Two fork rails run along the sides of a small robot's beam, and at each of four places a packer must hold rail and beam 4 mm apart, locate one on the other, and let an M3 bolt be tightened to 1,000 N without crushing either. Beam and rail are 12 × 12 mm tubes with 1 mm walls; on the bolt's axis the beam has reamed 5 mm holes in both side walls, and the rail has one in the wall facing the beam and a 3.4 mm hole in its outer wall. A second packer enters the beam from the other side on the same bolt, and twenty are needed a year.

One turned piece does all three jobs: a collar with a pilot on each side and a 3.2 mm bore for the bolt. The collar is 4 mm thick, which sets the gap, and 10 mm across, so that it bears on the tube walls well outside the 5 mm holes.

Both pilots are 4.97 mm, a close slide in the reamed holes. The one in the rail is 11 mm long. It passes the inner wall and stands on the inside of the outer one, so the bolt squeezes metal and not an empty tube. The one in the beam is 5.9 mm long. Two of them meet there with 0.2 mm to spare, so the collars seat first, and the walls can give only that much.

Aluminium bar is strong enough. Where the chamfered pilot bears round the rail's 3.4 mm hole, the ring is 5.9 mm², and 1,000 N gives 169 MPa. The long pilot and collar are turned and parted off, then the short pilot is turned with the long one in a collet, which keeps them in line.

The part in CadQuery (millimetres):

```python
"""Rail packer. A collar with two pilots, which dowel a rail to the beam and keep the bolt from crushing either. z = 0 lies on the beam."""

import cadquery as cq

LEAD_IN = 0.3
TUBE = 12
TUBE_WALL = 1
CRUSH_BORE = 3.2
CRUSH_L = TUBE - TUBE_WALL
PACKER_D, PACKER_T, PACKER_PILOT, PACKER_INTO_BEAM = 10, 4, 4.97, 5.9  # between beam and rails, in reamed holes


bore, pilot, c, top = CRUSH_BORE / 2, PACKER_PILOT / 2, LEAD_IN, PACKER_T + CRUSH_L
packer = (
    cq.Workplane("XZ")
    .polyline([(bore, -PACKER_INTO_BEAM), (pilot - c, -PACKER_INTO_BEAM), (pilot, c - PACKER_INTO_BEAM), (pilot, 0), (PACKER_D / 2, 0),
               (PACKER_D / 2, PACKER_T), (pilot, PACKER_T), (pilot, top - c), (pilot - c, top), (bore, top)])
    .close()
    .revolve(360, (0, 0, 0), (0, 1, 0))
)

result = packer
```
